- Floor of an open TV-unit base. Loudspeakers and a loose table stand on it.
- Datum: middle of the width, rear edge; distances run forward.
- Below: a frame 1,440 × 590, flush at the rear, with cross pieces at ±305 and ±711. Each has 8 mm dowels standing 11 up, at 151 and 439. Mouldings project 25 beyond the frame at front and ends and must be covered.
- Above: four upright boards, centred at ±659 and ±711, run from 0 to 572. Each has 8 mm dowels standing 11 down, at 78 and 494. The inner boards' facing sides are at ±650.
- A back panel, 6 thick, is centred at 132. Its ends are at ±654.5 and its lower edge is 5 below the floor surface.
- Loads: 740 N on each pair of uprights; table 470 N, sliding forward; loudspeakers 100 N each.
- Make 300 a year.

A flat, stable panel with joints on both faces suits routed MDF. It is 1,500 × 620 × 22, which overhangs the frame by 30 at front and ends and covers the mouldings with 5 to spare.

The thickness goes with the dowels. Holes 12 deep leave 10 of board. Upper and lower holes at ±711 would meet if they were in line, since 12 + 12 is more than 22, but they are at least 55 apart from front to rear.

Between cross pieces a loudspeaker spans about 406. On the full depth it bends the panel by 100 × 406³ / (48 × 2,800 × 550,000) = 0.09 mm.

The back panel's groove is 6.3 wide and 5 deep. It runs to ±658, so its round ends are hidden under the uprights. The upper edges have a 2 mm round for hands and lacquer. The lower holes need a second set-up.

The model, in FreeCAD:

```python
"""Floor panel."""

import FreeCAD as App
import Part
from FreeCAD import Vector

SLAB = 22
BOARD = 18
PANEL = 6
HOUSED, FIT, CUTTER_R = 5, 0.3, 3  # a housing's depth, play and corners
EASE = 2  # round on the edges that hands meet
DOWEL_D = 8
DOWEL_FACE = 12
WIDTH, DEPTH, OVERHANG = 1500, 620, 30
CASE_W, CASE_D = WIDTH - 2 * OVERHANG, DEPTH - OVERHANG
PIER_W = 70
PIER_D = CASE_D - BOARD
BAY = CASE_W - 2 * PIER_W
CROSS_X = [s * x for s in (-1, 1) for x in ((CASE_W - BOARD) / 2, 305)]  # under piers and table
PIER_X = [s * x for s in (-1, 1) for x in ((CASE_W - BOARD) / 2, (BAY + BOARD) / 2)]
CROSS_DOWELS, PIER_DOWELS = (-144, 144), (-208, 208)  # from the board's middle
PLINTH_PINS = [(x, y - CASE_D / 2) for x in CROSS_X for y in CROSS_DOWELS]
PIER_PINS = [(x, y - PIER_D / 2) for x in PIER_X for y in PIER_DOWELS]
BASE_BACK_Y = -132  # leaves room for a wall socket and a power strip behind it


def housing(length, thickness):
    """Makes the groove for a board's edge; its round corners lie beyond the board's ends."""
    x, y = length + 2 * CUTTER_R, thickness + FIT
    groove = Part.makeBox(x, y, HOUSED, Vector(-x / 2, -y / 2, -HOUSED))
    corners = [e for e in groove.Edges if e.BoundBox.ZLength > HOUSED / 2]
    return groove.makeFillet(CUTTER_R, corners)


floor = Part.makeBox(WIDTH, DEPTH, SLAB, Vector(-WIDTH / 2, -DEPTH, 0))
floor = floor.makeFillet(EASE, [e for e in floor.Edges if e.CenterOfMass.z > SLAB - EASE])

cutters = [housing(BAY + 2 * HOUSED, PANEL).translated(Vector(0, BASE_BACK_Y, SLAB))]
cutters += [
    Part.makeCylinder(DOWEL_D / 2, DOWEL_FACE, Vector(x, y, SLAB - DOWEL_FACE))
    for x, y in PIER_PINS
]
cutters += [
    Part.makeCylinder(DOWEL_D / 2, DOWEL_FACE, Vector(x, y, 0))
    for x, y in PLINTH_PINS
]
floor = floor.cut(cutters)

result = floor
Part.show(result)
```
